- A motor stands 7.0 mm above an aluminium deck. A central bush sets that height; this part keeps the same height at each of the motor's screws, so that tightening doesn't tilt or bend the motor's face.
- Screw: #10-32, 4.83 mm in diameter, straight through the part, with up to 3 kN of clamp.
- The deck's hole is 5.1 mm.
- A loose plastic spacer surrounds the part, with a 7.3 mm hole. It must not be squeezed.
- The motor runs hot, and is taken off and refitted now and then.
- Four a module, 1,600 a year.

This is a plain tube 7 mm long, 7 mm outside and 5.1 mm inside. The outside leaves 0.15 mm all round in the plastic spacer's hole, and the bore matches the deck's.

That leaves a thin wall, and the clamp decides the material. With 0.1 mm chamfers the end face has π/4 × (6.8² − 5.3²) = 14 mm², so 3 kN presses with about 210 MPa. 6061 yields at 276, which is little margin for a sleeve tightened again after every motor change; 7075-T6 yields at around 500. The chamfers stay at 0.1 mm because anything larger eats into that face.

It is drilled from bar and faced to length on a lathe. The length is the one size that matters, since it has to agree with the bush.

CAD program (build123d, mm):

```python
"""Spacer sleeve."""

import math
from collections import namedtuple
from build123d import *

Thread = namedtuple("Thread", "d pitch drill clear")
NO10 = Thread(4.826, 0.794, 4.1, 5.1)  # #10-32
EDGE = 0.3
SPACER_T = 7
SLEEVE_D = 7
SLEEVE_EDGE = 0.1


def stepped(z, *rounds, inside=False, edge=EDGE):
    """Rounds (diameter, z of its top) stacked from z, with every outer corner chamfered."""
    way, points = -1 if inside else 1, []
    for k, (d, top) in enumerate(rounds):
        for level, other, toward in ((z, k - 1, 1), (top, k + 1, -1)):
            step = way * (d - rounds[other][0]) / 2 if 0 <= other < len(rounds) else math.inf
            c = min(edge, step / 2)
            points += [(d / 2 - way * c, level), (d / 2, level + toward * c)][::toward] if c > 0 else [(d / 2, level)]
        z = top
    return points


def bored(z, *rounds, edge=EDGE):
    return stepped(z, *rounds, inside=True, edge=edge)


SPACER_SLEEVE = stepped(0, (SLEEVE_D, SPACER_T), edge=SLEEVE_EDGE), bored(0, (NO10.clear, SPACER_T), edge=SLEEVE_EDGE)


def half_section(outer, inner=None):
    inner = inner or [(0, outer[0][1]), (0, outer[-1][1])]
    return Plane.XZ * Face(Wire.make_polygon([*outer, *reversed(inner)]))


section = SPACER_SLEEVE

with BuildPart() as piece:
    revolve(half_section(*section), Axis.Z)

result = piece.part
```
